One side of a robot's wrist is carried by a reducer. The other side turns in a ball bearing, and this part holds that bearing in the fork's cheek.

Datum: the cheek's seat, z outward. The seat lies in a recess 95 mm across and 20 mm deep, round a 74 mm hole, with six M3 threads on an 84 mm circle. A 25 mm journal, k5, comes out along the axis. On it run a lip seal, 25 × 40 × 7 mm, on the inner side, and a 6005 bearing, 25 × 47 × 12 mm, starting at z = 10. A retaining ring, 62 mm across, holds the bearing in with three M3 screws on 54.5 mm.

The reducer already fixes the wrist's axis, so this part must not force it sideways. The radial load is up to 1.7 kN. Cables coil beyond z = 30. 300 a year.

The reducer sets the axis, so a tight pilot here would fight it. This part has none. Its 94.5 mm flange is loose in the 95 mm recess, and the 3.4 mm holes let it shift 0.2 mm round the M3 screws. The fitter presses the bearing onto the journal by its inner ring. The outer ring slides into the carrier and centres it on the journal, and then the fitter tightens the screws.

It is all round, so I turn it from 6061-T6, drill it in a jig and anodise it. The flange is 8 mm thick. A boss 62 mm across stands to z = 22.2, well short of the cables, and leaves 7.5 mm of wall round the bearing.

The bearing's seat is 12.2 mm deep, so the outer ring can float 0.2 mm, and the reducer alone holds the wrist endways. The seal sits behind it in a 40 mm bore, against a 2 mm lip.

The part in build123d (millimetres):

```python
"""Bearing carrier. Its z runs outward along the journal's axis from the middle of the fork: the cheek's seat, the brief's z = 0, is at z = 60 here."""

import math
from collections import namedtuple
from build123d import *

LEAD = 0.5
PITCH = {3: 0.5, 4: 0.7, 5: 0.8, 6: 1, 8: 1.25, 10: 1.5, 12: 1.5, 16: 1.5, 32: 1.5}  # M12, M16 and M32 are fine threads
CLEAR = {3: 3.4, 4: 4.5, 5: 5.5, 6: 6.6, 8: 9, 10: 11}
Wave = namedtuple("Wave", "name od flange pcd screw body depth face length bore shaft out out_pcd out_count out_screw stub stub_pcd stub_screw ratio grams proud")
BEND_GEAR = Wave("strain wave reducer, hollow unit 20, high-torque type with output pilot, 100 to 1, 52 N m, bore 21", 95, 8, 84, 3, 74, 25.5, 21, 53.5, 21, 26,
                 62, 46, 8, 4, 34, 27.5, 3, 100, (938, 276, 120), 3.5)
WAVE_SCREWS = 12
CHEEK_SEAT = 60
TRUNNION_SEAL, TRUNNION_BEARING, CARRIER_T = (25, 40, 7), (25, 47, 12), 8  # bearing 6005
RETAINER, RETAINER_PCD = (42, 62, 1.5), 54.5  # holds its outer ring in


def facing(turn):
    return lambda x=0, y=0, z=0: Pos(x, y, z) * turn


up = facing(Rot(0, 0, 0))
near = facing(Rot(90, 0, 0))


def polar(r, angle):
    return r * math.cos(math.radians(angle)), r * math.sin(math.radians(angle))


def spread(place, points):
    return [place * Pos(*p) for p in points]


def circle(place, pcd, count, start=0):
    return spread(place, [polar(pcd / 2, start + 360 * k / count) for k in range(count)])


def raised(places, by):
    return [p * Pos(0, 0, by) for p in places]


def chamfered(points):
    """The corners of an outline; a third number breaks that corner by so much."""
    out = []
    for before, corner, after in zip(points[-1:] + points[:-1], points, points[1:] + points[:1]):
        here = Vector(*corner[:2])
        ends = [here + (Vector(*p[:2]) - here).normalized() * corner[2] for p in (before, after)] if len(corner) > 2 else [here]
        out += [(round(p.X, 3), round(p.Y, 3)) for p in ends]
    return out


def outline(points):
    """A flat face; a third number rounds that corner."""
    with BuildSketch() as sketch:
        with BuildLine():
            Polyline(*[p[:2] for p in points], close=True)
        make_face()
        for x, y, r in (p for p in points if len(p) > 2):
            fillet(sketch.vertices().sort_by_distance((x, y, 0))[0], r)
    face = sketch.face()
    return face if face.normal_at().Z > 0 else -face


def turned(profile, place=Pos(), mode=Mode.ADD):
    """Revolves the (radius, height) corners about the place's z."""
    revolve(place * near() * outline(chamfered(profile)), Axis.Z.located(place), mode=mode)


def peg(places, d, height, mode=Mode.ADD):
    with Locations(*places):
        Cylinder(d / 2, height, align=(Align.CENTER, Align.CENTER, Align.MIN), mode=mode)


def bore(places, d, depth, above=0.0, lead=0.0):
    peg(raised(places, -depth), d, depth + above, Mode.SUBTRACT)
    if lead:
        with Locations(*raised(places, -lead)):
            Cone(d / 2, d / 2 + lead, lead, align=(Align.CENTER, Align.CENTER, Align.MIN), mode=Mode.SUBTRACT)


def tapped(places, d, depth, above=0.0, core=0.0):
    """A thread; its core hole runs three pitches further, or as deep as given."""
    bore(places, d, depth, above)
    bore(places, round(d - PITCH[d] + 0.01, 1), core or depth + 3 * PITCH[d])


BEARING_Y = CHEEK_SEAT + 10
BEARING_END, BEARING_SEAT = BEARING_Y + TRUNNION_BEARING[2] + 0.2, TRUNNION_BEARING[1] + 0.01  # H7: the outer ring floats, the reducer holds the wrist endways
CARRIER_R = BEND_GEAR.od / 2 - 0.25  # it has no pilot: the bearing centres it on the journal, and then its screws are tightened
BEARING_CARRIER = [(14, CHEEK_SEAT), (CARRIER_R, CHEEK_SEAT, LEAD), (CARRIER_R, CHEEK_SEAT + CARRIER_T, LEAD),
                   (RETAINER[1] / 2, CHEEK_SEAT + CARRIER_T), (RETAINER[1] / 2, BEARING_END, LEAD), (BEARING_SEAT / 2, BEARING_END, LEAD),
                   (BEARING_SEAT / 2, BEARING_Y), (TRUNNION_SEAL[1] / 2, BEARING_Y, LEAD), (TRUNNION_SEAL[1] / 2, CHEEK_SEAT + 2), (14, CHEEK_SEAT + 2)]

with BuildPart() as carrier:
    turned(BEARING_CARRIER)
    bore(circle(up(z=CHEEK_SEAT + CARRIER_T), BEND_GEAR.pcd, WAVE_SCREWS // 2), CLEAR[BEND_GEAR.screw], CARRIER_T)
    tapped(circle(up(z=BEARING_END), RETAINER_PCD, 3), 3, 6)

result = carrier.part
```
